The infill of a framed cabinet door. It slides into the frame before the last bar is screwed on, carries the lock and needs its own earth. 20 a year, indoors.

Datum: the door's middle, seen from the front.
- Frame: clear opening 428 wide, 532 high, with a groove all round, 8 deep and 1.4 wide.
- Lock: round body Ø19 with flats at top and bottom, 16 apart, at (−200,0). It must not turn in the panel when the key does. Its head is Ø22.
- Earth: an M4 screw and ring terminal at (166,0).
- The panel must not fall out of the groove if it shifts to one side.

Groove width settles the sheet. Steel 1.2 mm thick with 70 µm of powder coat on each face comes to 1.34 mm, which slides into 1.4 without rattling much.

The blank is 443.6 x 547.6 mm, 0.4 mm less than the distance between groove bottoms. Centred, it sits 7.8 mm deep on every side; pushed fully over, it still has 7.6 mm in the far groove.

For the lock, the laser cuts a 19.2 mm hole with flats 16.2 mm apart, so the body is keyed by the sheet itself. The earth screw has a plain 4.5 mm hole, left bare of coating round it. Corners are rounded to 3 mm. The edges are hidden in the groove, so they are left as cut.

CAD program (build123d, mm):

```python
"""Door panel."""

from functools import cache
from build123d import *

CLEARANCE = {3: 3.4, 4: 4.5, 5: 5.5, 6: 6.6, 8: 9, 10: 11, 12: 13.5}
DECK_Z = 780  # the cabinet's table top, above the floor
DECK_T = 12
BAR = 40
LOW_RAIL_Z = 110
FRAME_TOP = DECK_Z - DECK_T
TOP_RAIL_Z = FRAME_TOP - BAR / 2
OPENING_H = TOP_RAIL_Z - LOW_RAIL_Z - BAR
PANEL_T = 1.2
PANEL_CORNER = 3
DOOR_X = (-130, 358)
DOOR_H = OPENING_H - 6
DOOR_BAR = 30
DOOR_GROOVE = (1.6, 1.4, 8)
DOOR_W = DOOR_X[1] - DOOR_X[0]
LOCK_X = -86
LOCK_D = 19
LOCK_FLATS = 16
DOOR_BOND_X = 280


def flat_panel(width, height, t, holes):
    """holes: (diameter, points)."""
    with BuildPart() as panel:
        with BuildSketch():
            RectangleRounded(width, height, PANEL_CORNER)
            for d, points in holes:
                with Locations(*points):
                    Circle(d / 2, mode=Mode.SUBTRACT)
        extrude(amount=t)
    return panel.part


@cache
def make_door_panel():
    border, middle = 2 * (DOOR_BAR - DOOR_GROOVE[2]) + 0.4, sum(DOOR_X) / 2
    with BuildPart() as panel:
        add(flat_panel(DOOR_W - border, DOOR_H - border, PANEL_T, [(CLEARANCE[4], [(DOOR_BOND_X - middle, 0)])]))
        with BuildSketch():
            with Locations((LOCK_X - middle, 0)):
                Circle(LOCK_D / 2 + 0.1)
                Rectangle(2 * LOCK_D, LOCK_FLATS + 0.2, mode=Mode.INTERSECT)
        extrude(amount=PANEL_T, mode=Mode.SUBTRACT)
    return panel.part


result = make_door_panel()
```
